This body joins a vacuum gauge to its port and houses the pressure cell. Heights are from the flange face.

- Port: DN 16 ISO-KF, 30 mm outside, recess 17.2 x 2.5 mm; 15 mm free for the clamp.
- Case plate: from 22 to 26 mm, with a 25.3 mm hole that has two flats 23.3 mm apart. An O-ring lies in its underside in a 29 mm groove. An M25 x 1.5 nut, 4 mm thick, sits on top and is fitted last.
- Inlet screen: 13.05 mm h7, with a 15 mm brim that seats upward at 19 mm.
- Ceramic cell: 18 x 6.35 mm, underside at 25 mm, on an O-ring of 13 x 2 mm.
- Above the cell: a spacer 18.6 x 3 mm, then an M20 x 1 ring whose 22.5 mm head stops on the body 6.5 mm above the spacer.
- Loads: 3 bar inside; 200 N sideways at 95 mm.
- Air, nitrogen, argon; vacuum-clean.
- 3,000 a year.

Everything here is round about one axis except the key for the case plate, so the body is turned from 316L bar and two flats are milled 23 mm apart. 316L suits clean vacuum and needs no coating.

The neck is 18 mm outside with a 15.5 mm bore. The side load gives 200 N x 90.4 mm = 18 N·m at its root; over 258 mm³ that is 70 MPa, under half of yield. A 0.8 mm radius eases the root.

A 31 mm collar at 20 to 22 mm covers the plate's 29 mm groove and meets metal outside it, so the O-ring's squeeze is fixed.

The cell's seat lies at 23.5 mm, which leaves 1.5 mm for the 2 mm cord: 25% squeeze. The top face follows from the stack: 25 + 6.35 + 3 + 6.5 = 40.85 mm. Seat and top face are held to ±0.02 mm and cut in one chucking. Above the M25 thread the body drops to 23 mm, so the nut passes.

CAD program (OpenSCAD, mm):

```openscad
// Flange body.

$fn = 96;

CASE_Z = 22;
KF_D = 30;  // ISO 2861 DN 16
KF_RIM = 3;
KF_ANGLE = 15;
KF_RECESS_D = 17.2;  // for the ISO 2861 centring ring
KF_RECESS = 2.5;
NECK_D = 18;
EDGE = 0.3;
NECK_R = 0.8;  // the neck's root is rounded for the finishing tool
NECK_Z = KF_RIM + (KF_D - NECK_D) / 2 * tan(KF_ANGLE);
BORE_D = 15.5;  // gas passage
BORE_Z = 19;
THROAT_D = 13;
COLLAR_D = 31;
COLLAR_Z = 20;
HEAD_D = 25;
HEAD_Z = 31.5;
HEAD_FLATS = 23;
FLATS_Z = 22.5;
CELL_Z = 25;
SEAT_D = 18.2;
SEAT_LEAD = 0.4;
CELL_H = 6.35;
CELL_GLAND = 1.5;
SPACER_H = 3;
RING_D = 20;
RING_L = 6.5;
RELIEF_D = 20.2;
RELIEF_Z = 31;
RELIEF_W = 2;
SEAT_Z = CELL_Z - CELL_GLAND;
SPACER_Z = CELL_Z + CELL_H;
RING_Z = SPACER_Z + SPACER_H;
BODY_H = RING_Z + RING_L;

rim = KF_D / 2;
neck = NECK_D / 2;
head = HEAD_D / 2;
spigot = HEAD_FLATS / 2;
ring = RING_D / 2;
seat = SEAT_D / 2;

// Arc of radius r that rounds the corner p between its neighbours a and b
function fillet(a, p, b, r, steps = 16) =
    let (
        u = (a - p) / norm(a - p),
        v = (b - p) / norm(b - p),
        half = acos(u * v) / 2,
        centre = p + (u + v) / norm(u + v) * r / sin(half),
        start = p + u * r / tan(half) - centre,
        sweep = -sign(cross(u, v)) * (180 - 2 * half)
    )
    [for (i = [0 : steps])
        let (t = sweep * i / steps)
        centre + [start[0] * cos(t) - start[1] * sin(t),
                  start[0] * sin(t) + start[1] * cos(t)]];

module half_profile() {
    polygon(concat(
        [[KF_RECESS_D / 2, EDGE], [KF_RECESS_D / 2 + EDGE, 0],
         [rim - EDGE, 0], [rim, EDGE]],
        fillet([rim, EDGE], [rim, KF_RIM], [neck, NECK_Z], EDGE),
        fillet([rim, KF_RIM], [neck, NECK_Z], [neck, COLLAR_Z], NECK_R),
        fillet([neck, NECK_Z], [neck, COLLAR_Z], [COLLAR_D / 2, COLLAR_Z], NECK_R),
        [[COLLAR_D / 2 - EDGE, COLLAR_Z], [COLLAR_D / 2, COLLAR_Z + EDGE],  // the collar's open edge
         [COLLAR_D / 2, CASE_Z], [head, CASE_Z],  // from the collar on
         [head, HEAD_Z - 1], [spigot, HEAD_Z], [spigot, BODY_H], [ring, BODY_H],
         [ring, RELIEF_Z + RELIEF_W], [RELIEF_D / 2, RELIEF_Z + RELIEF_W], [RELIEF_D / 2, RELIEF_Z],
         [seat + SEAT_LEAD, RELIEF_Z], [seat, RELIEF_Z - 2 * SEAT_LEAD], [seat, SEAT_Z],
         [THROAT_D / 2, SEAT_Z], [THROAT_D / 2, BORE_Z + EDGE], [THROAT_D / 2 + EDGE, BORE_Z],
         [BORE_D / 2, BORE_Z], [BORE_D / 2, KF_RECESS], [KF_RECESS_D / 2, KF_RECESS]]
    ));
}

module body() {
    difference() {
        rotate_extrude() half_profile();
        for (a = [0, 180])  // flats against turning
            rotate([0, 0, a])
                translate([spigot, -HEAD_D / 2, FLATS_Z])
                    cube([head, HEAD_D, HEAD_Z - FLATS_Z]);
    }
}

body();
```
